Task: enclose the rear beam of a ceiling bridge from below and behind, and hide its drive motor from people below. Datum: the bridge's middle (x along it, y to the rear) and the beam's underside (z).

The bridge ends in two steel plates, 20 thick, with outer faces at x = -900 and 900. These have M5 threads at y = 455 and 765, z = 64. The plates end at y = 784 up to z = 45, but reach y = 792 above z = 55, where buffers need them to stand out. A rail runs 15 outside each plate, from z = 80 up.

Under the beam runs a rib at y = 505, 20 wide, its face at z = -3.5, with M5 threads at x = -440, 0 and 440. The motor reaches y = 740 and begins at z = 92. A neighbouring cover ends at y = 423.5. A carriage passes below z = -21.

It is seen from the whole room and carries only itself. 150 a year.

The cover is a long tray of 1.5 mm DC01, laser-cut, bent and powder-coated: 1,805 long and 365 deep, from y = 425 to 790. That clears the motor by about 50.

The floor lies against the rib, with its underside at z = -5. Three screws there keep the inner edge from sagging between ends 1.8 m apart. The end flanges, 100 high, lie on the plates' outer faces and take two screws each. They are 1,802 apart inside, which leaves 1 at each end: at 1,800, exactly as far as the plates' outer faces, paint alone would make them bind, and the bends' tolerance adds to it. The screws draw the flanges in.

The rear wall is 115 high and covers the lowest part of the motor. It is bent to an inner radius of 12, as this is the edge people see. A small tongue on each end flange follows that curve and closes the corner.

The plates have to stand out through the rear wall above z = 55. So the wall is notched at both ends from z = 45 up, 24 wide for the 20 plate. All holes are 6 for M5, which lets a long bent sheet find its threads.

The model, in build123d:

```python
"""Back bridge cover, drawn from its own underside: z = 0 here is z = -5 in the brief."""

import math
from collections import namedtuple
from build123d import *

FLOOR = -43  # the room's floor, from which BEAM_Z and BRIDGE_Z are counted; only their difference matters here
SHEET = 1.5
RAIL_X = (-480, 1470)
PLATE_X, PLATE_T = 75, 20  # the end plates: distance from the back of the rail beside each, and thickness
BEAM_Y = 490
BEAM_Z = FLOOR + 2890
BEAM_L = RAIL_X[1] - RAIL_X[0] - 2 * (PLATE_X + PLATE_T)
BRIDGE_BACK = 790
BRIDGE_INNER = 425
BRIDGE_Z = FLOOR + 2885
COVER_RIB_X = -15
COVER_RIB_PITCH = 440


def tan(angle):
    return math.tan(math.radians(angle))


def outline(*corners):
    """A polygon through (u, v) or (u, v, corner radius)."""
    with BuildSketch(mode=Mode.PRIVATE) as shape:
        with BuildLine():
            Polyline(*[c[:2] for c in corners], close=True)
        make_face()
        for c in corners:
            if len(c) > 2:
                fillet(shape.vertices().sort_by_distance((c[0], c[1], 0))[0], c[2])
    return shape.face()


def across_x(x):
    return Plane.YZ.offset(x)


def prism(plane, corners, length, mode=Mode.ADD):
    extrude(plane * outline(*corners), length, dir=plane.z_dir, mode=mode)


def block(xs, ys, zs, mode=Mode.ADD):
    with Locations((sum(xs) / 2, sum(ys) / 2, sum(zs) / 2)):
        Box(*(abs(b - a) for a, b in (xs, ys, zs)), mode=mode)


def facing(point, way, x=None):
    """A place whose z points that way."""
    return Plane(origin=point, x_dir=x, z_dir=way).location


def spots(way, points):
    return [facing(point, way) for point in points]


def flange(a, b, t, radius, height, angle=90):
    """Bends a flange up from a sheet that lies on z = 0, left of its outer corner line from a to b."""
    along, outer = Vector(b) - Vector(a), radius + t
    out = Vector(along.Y, -along.X).normalized()
    centre, leg = Vector(-outer * tan(angle / 2), outer), Vector(1, 0).rotate(Axis.Z, angle) * (height - outer * tan(angle / 2))
    arcs = [[centre + Vector(0, -r).rotate(Axis.Z, angle * f) for f in (0, 0.5, 1)] for r in (radius, outer)]
    rim = [arcs[0][2], arcs[0][2] + leg, arcs[1][2] + leg, arcs[1][2]]
    section = Face(Wire([*(Edge.make_three_point_arc(*arc) for arc in arcs), Edge.make_line(arcs[0][0], arcs[1][0]), *map(Edge.make_line, rim, rim[1:])]))
    extrude(Plane(Vector(a), out, -along) * section, along.length, dir=along.normalized())


PITCH = {3: 0.5, 4: 0.7, 5: 0.8, 6: 1, 8: 1.25, 10: 1.5, 12: 1.75}
CLEARANCE = {3: 3.4, 4: 4.5, 5: 5.5, 6: 6.6, 8: 9, 10: 11, 12: 13.5}  # ISO 273, medium
COUNTERBORE = {4: 8, 5: 10, 6: 11, 8: 15, 10: 18, 12: 20}
Drilled = namedtuple("Drilled", "place d depth through thread pitch reach sink well well_depth reamed")
DRILLED = []  # the hole table of the piece being drawn


def drill(places, d, depth, through=True, thread=0, pitch=0, reach=0, sink=0, well=0, well_depth=0, reamed=False):
    """Holes down the -z of each place; a blind one ends in the drill's point."""
    r = (thread or d) / 2
    mouth = [(sink / 2, 2), (sink / 2, 0), (r, r - sink / 2)] if sink else [(well / 2, 4), (well / 2, -well_depth), (r, -well_depth)] if well else [(r, 2)]
    end = [(r, -depth - 1), (0, -depth - 1)] if through else [(r, -reach), (d / 2, -reach)] * bool(thread) + [(d / 2, -depth), (0, -depth - 0.3 * d)]
    tool = Solid.revolve(Plane.XZ * outline((0, mouth[0][1]), *mouth, *end), 360, Axis.Z)
    add([tool.moved(place) for place in places], mode=Mode.SUBTRACT)
    DRILLED.extend(Drilled(place, d, depth, through, thread, pitch, reach, sink, well, well_depth, reamed) for place in places)


def tap(places, size, reach, through=False, pitch=None):
    pitch = pitch or PITCH[size]
    drill(places, round(size - pitch, 2), reach + 3 * pitch * (not through), through, size, pitch, reach)


def thread(size, place, length, male=False, pitch=None):
    return {"male": male, "d": size, "pitch": pitch or PITCH[size], "from": place.position, "to": (place * Pos(0, 0, -length)).position}


class Screws(namedtuple("Screws", "kind size length grip seats")):
    """Like screws, all set with medium threadlocker: each seat is where a head bears, grip what lies between it and the thread."""

    def at(self, *frames):
        return self._replace(seats=[frame * seat for frame in frames for seat in self.seats])

    def below(self, depth):
        return [seat * Pos(0, 0, -depth) for seat in self.seats]

    def clear(self, top=0, depth=None, well=0):
        sink = 2.24 * self.size if self.kind == "Sunk screw" and not top else 0
        drill(self.below(top - well), CLEARANCE[self.size], (depth or self.grip - top) + well, sink=sink, well=COUNTERBORE[self.size] if well else 0, well_depth=well)

    def tap(self, through=0):
        tap(self.below(self.grip), self.size, through or self.length - self.grip + 2 * PITCH[self.size], bool(through))

    def threads(self, through=0):
        return [thread(self.size, place, through or self.length - self.grip + 2 * PITCH[self.size]) for place in self.below(self.grip)]


def button_screws(*sizes):
    return Screws("Button screw", *sizes)


DOWN = (0, 0, -1)
CUT = Mode.SUBTRACT
CHEEKS = [Pos(0, -way * BEAM_Y, BEAM_Z) * Rot(0, 0, way * 90) for way in (1, -1)]
COVER_PLAY = 1  # between each end plate and its flange, for paint and the bends' tolerance
COVER_HALF, COVER_SCREW_Z, COVER_END_H = BEAM_L / 2 + PLATE_T + COVER_PLAY + SHEET, 69, 100  # a driver reaches the screws under the rail
COVER_ROWS = {"front": (-640, -455), "back": (455, 765), "end": (-340, 0, 340)}
RIB_SCREWS = button_screws(5, 10, SHEET, spots(DOWN, [(COVER_RIB_X, k * COVER_RIB_PITCH, BRIDGE_Z - BEAM_Z) for k in (-1, 0, 1)]))
edge = BRIDGE_BACK
rows = COVER_ROWS["back"]

way, radius = math.copysign(1, edge), 12
inner, outer, flat = way * BRIDGE_INNER, edge - way * (radius + SHEET), COVER_HALF - 2 * SHEET
with BuildPart() as cover:
    block((-flat, flat), (inner, outer), (0, SHEET))
    flange((way * flat, edge), (-way * flat, edge), SHEET, radius, 115)
    for side in (-1, 1):
        a, b = sorted((inner, outer - way * 3))[::side]
        flange((side * COVER_HALF, a), (side * COVER_HALF, b), SHEET, SHEET, COVER_END_H)
        prism(across_x(side * (COVER_HALF - SHEET / 2) - SHEET / 2), [(outer - way * 4, 5), (edge - way * 2, 5, 9), (edge - way * 2, COVER_END_H), (outer - way * 4, COVER_END_H)], SHEET)
        block((side * (flat - 24), side * (flat + 0.5)), (edge - 1.8, edge + 1.8), (50, 120), CUT)
        drill(spots((side, 0, 0), [(side * COVER_HALF, y, COVER_SCREW_Z) for y in rows]), 6, SHEET)
    drill(RIB_SCREWS.at(Pos(0, 0, -BRIDGE_Z) * CHEEKS[way > 0]).seats, 6, SHEET)

result = cover.part
```
